When a robot vacuum's fan stops, or the owner carries the bin to the waste, dust must not fall back out through the inlet. We need something there that lets air and dirt in and nothing out.

The inlet is an opening 90 mm wide and 13 high, with 2 mm corners, in the bin's front wall. Measured from the opening's centre, the wall's inner face is flat from 13 mm below to 19 mm above, and wider than the opening on both sides. It is within a degree of upright. The bin behind is free for 20 mm.

It should open with roughly 30 Pa across it, many times a day, far enough to let hair and crumbs pass. Nothing may project forward of the wall. 60,000 a year.

At 30 Pa the opening gives only 0.00117 m² × 30 = 0.035 N, too little for a hinge with any friction. So the flap is its own hinge: a sheet of EPDM rubber 0.5 mm thick, stuck to the wall's inner face along its top and free below.

It measures 96 by 26 mm and sits with its middle 1 mm above the opening's. That laps the wall by 3 mm at each side and 5.5 mm below, so dust lying against it presses it shut. The upper 5 mm are glued, and 21 mm hang free. The air's push acts 9 mm below the glue line, about 0.32 N mm. The flap's own weight, some 0.012 N, takes 0.05 N mm of that once it has swung open by 23 degrees, and the rest bends the sheet. With EPDM of about 3 MPa the sheet's stiffness is 3 × 96 × 0.5³ / 12 = 3 N mm², and the moment fades to nothing over those 9 mm, so the sheet bends by 0.27 / 2 × 9 / 3 = 0.4 rad, or 23 degrees. That lifts the lower edge about 7 mm off the wall, enough for hair and crumbs; a wider swing takes more pressure. The opening pressure is still to be tested.

A steel-rule die cuts it, with 2 mm corners that don't curl or catch hair.

CAD program (build123d, mm):

```python
"""Inlet flap, drawn lying flat. The origin is the middle of the face that lies on the wall, 1 mm above the opening's centre; +y is up and +z points into the bin."""

from build123d import *

DRAFT = 0.6
THROAT = (45, 19, 35)


def rect(x0, x1, y0, y1, r=0):
    with BuildSketch() as sketch:
        with Locations(((x0 + x1) / 2, (y0 + y1) / 2)):
            RectangleRounded(abs(x1 - x0), abs(y1 - y0), r) if r else Rectangle(abs(x1 - x0), abs(y1 - y0))
    return sketch.sketch


def box(w, h, at=(0, 0), angle=0, r=0):
    return Pos(*at) * Rot(0, 0, angle) * rect(-w / 2, w / 2, -h / 2, h / 2, r)


def prism(sketch, z0, z1, draft=DRAFT, true_at=None):
    """The sketch drawn from z0 to z1, narrowing that way by the draft; it has its size at z0 or at true_at."""
    neutral = Plane((0, 0, z0 if true_at is None else true_at), z_dir=(0, 0, 1 if z1 > z0 else -1))
    solids = []
    for face in (f for part in (sketch if isinstance(sketch, list) else [sketch]) for f in part.faces()):
        solid = Solid.extrude(Pos(0, 0, z0) * face, (0, 0, z1 - z0))
        solids.append(solid.draft([f for f in solid.faces() if abs(f.normal_at().Z) < 0.5], neutral, draft) if draft else solid)
    return solids


def pad(*feature, **more):
    add(prism(*feature, **more))


FLAP = (2 * THROAT[0] + 6, 26, 0.5)

with BuildPart() as flap:
    pad(box(*FLAP[:2], r=2), 0, FLAP[2], 0)

result = flap.part
```
